Three kinds of shaft end on a camera crane need a retaining washer under an M10 cap screw. One piece should serve all five places.

- Steering pins (three): end face 30 mm across, standing 0.3 mm above a bronze bush flange of 44 mm. When the crane is lifted, a wheel unit of about 30 kg hangs on the washer.
- Winch shaft (one): 25 mm across, ending 0.5 mm inside the face of a pulley that the washer must press home.
- Idler stud (one): 40 mm across. The washer lies in a recess of the pulley, 47 mm across and 12 mm deep, and must keep the pulley's bearings on the stud without touching the recess wall.
- Indoor use; 60 a year.

The idler decides the diameter. The washer must reach past a 40 mm stud yet stay clear of the wall of a 47 mm recess, so it is 44 mm: 2 mm of overlap and 1.5 mm of clearance all round. The same 44 mm covers the whole flange of the steering bush, and gives the winch pulley a broad ring to bear on outside the 25 mm shaft.

The bore is 11 mm, the normal clearance for M10. A hanging wheel unit pulls with only 300 N, so plain S235 plate 4.76 mm thick is enough there. On the winch the screw itself bends the washer over the 25 mm bore, so it is tightened to less than the full M10 torque.

It is a flat ring with no step or countersink. The laser cuts it complete, and it can go on either way round. The steel is blackened.

The part in CadQuery (millimetres):

```python
"""End washer."""

import cadquery as cq

T5 = 4.76
CLEAR = {3: 3.6, 4: 4.5, 5: 5.5, 6: 6.6, 8: 9, 10: 11, 12: 13.5, 16: 17.5}  # ISO 273

cap = cq.Workplane("XY").circle(44 / 2).circle(CLEAR[10] / 2).extrude(T5)

result = cap
```
